Inside a track tensioner, a rod holds a heavy coil spring compressed to 35.3 kN between a grease cylinder and a yoke plate, and lets the yoke move back under blows. Lengths count from the end face of the cylinder's nose, which is tapped M20, 32 mm deep. A spacer of 20.5 mm bore has its near face at 180 mm; the yoke plate and a washer follow, up to 223 mm. There an M20 castle nut, 22 mm high, bears, with slots centred 18.25 mm above its seat for a 4 mm pin. The yoke must stop hard after 36 mm of travel, before the coils close. The spring leaves 78 mm inside. The rod must be tightened with a spanner; 300 are needed yearly.

The rod has two jobs: to pull in rest, and to stop the yoke after a blow. One turned piece of heat-treated 42CrMo4 does both.

Its body is 30 mm thick and 144 mm long, and then drops to a 20 mm shank. The shoulder stands 36 mm short of the spacer at 180 mm, so it meets the spacer when the travel is used up. The shank slides through the spacer's bore.

A stud of 28 mm screws into the nose until the body seats on its face. Behind the thread a relief of 16.4 mm lets the body seat fully. This is the weakest section: 35,300 / 211 mm² = 167 MPa.

The front carries 34 mm of M20 thread and a 4 mm cross hole at 241 mm, in line with the nut's slots, so the nut can't work loose. Two flats 24 mm apart on the body take the spanner.

The model, in build123d:

```python
"""Tie rod."""

from build123d import *

LINK = 52.5
LINKS = 86
SPROCKET_TEETH = 25
CENTRES = (LINKS - SPROCKET_TEETH) * LINK / 2
LEAD_IN = 1
ARM_L = 270
YOKE_T = 20
RECOIL = 36
SPRING_L = 375
SEAT_T = 15
CYLINDER_BARREL_L = 25
CYLINDER_L = 215
TIE_RELIEF = (16.4, 6)
TIE_D = 20
TIE_BODY_D = 30
TIE_STUD_L = 28
TIE_FLATS = 24
TIE_FLATS_L = 20
TIE_FLATS_R = 7
SPACER_L = 20
NUT_H = 22
NUT_FULL_H = 16
NUT_SLOT = 4.5
NUT_PIN = (4, 30, 0.8)
WASHERS = {10: (10.5, 20, 2), 16: (17, 30, 3), 20: (21, 37, 3)}  # ISO 7089: bore, outside, thickness
YOKE_AT = CENTRES - ARM_L - YOKE_T
SPRING_AT = YOKE_AT - SPRING_L
CYLINDER_AT = SPRING_AT - SEAT_T - CYLINDER_BARREL_L
TIE_AT = CYLINDER_AT + CYLINDER_L
NUT_AT = YOKE_AT + YOKE_T + WASHERS[TIE_D][2]
NUT_PIN_AT = NUT_AT + NUT_FULL_H + NUT_SLOT / 2
TIE_BODY_L = YOKE_AT - SPACER_L - RECOIL - TIE_AT
TIE_L = NUT_AT + NUT_H + 3 - TIE_AT


def half_section(points):
    """A profile of (radius, z) points, to revolve about z."""
    with BuildSketch(Plane.XZ) as profile:
        Polygon(*points, align=None)
    return profile.sketch


def rims(part, diameter, *heights):
    """The circular edges of that diameter, at those heights."""
    return [e for e in part.edges().filter_by(GeomType.CIRCLE) if abs(e.radius - diameter / 2) < 0.001 and any(abs(e.arc_center.Z - z) < 0.001 for z in heights)]


r, root = TIE_D / 2, TIE_RELIEF[0] / 2
with BuildPart() as rod:
    revolve(half_section([(0, -TIE_STUD_L), (r, -TIE_STUD_L), (r, -TIE_RELIEF[1]), (root, -TIE_RELIEF[1]), (root, 0), (TIE_BODY_D / 2, 0),
                          (TIE_BODY_D / 2, TIE_BODY_L), (r, TIE_BODY_L), (r, TIE_L), (0, TIE_L)]), Axis.Z)
    chamfer(rims(rod, TIE_D, -TIE_STUD_L, TIE_L), 2 * LEAD_IN)
    with BuildSketch(Plane.YZ), Locations(*[(way * (TIE_FLATS / 2 + TIE_FLATS_R), TIE_BODY_L / 2) for way in (1, -1)]):
        SlotCenterToCenter(TIE_FLATS_L, 2 * TIE_FLATS_R, rotation=90)
    extrude(amount=TIE_BODY_D, both=True, mode=Mode.SUBTRACT)
    with Locations(Location((0, 0, NUT_PIN_AT - TIE_AT), (0, 90, 0))):
        Hole(NUT_PIN[0] / 2)

result = rod.part
```
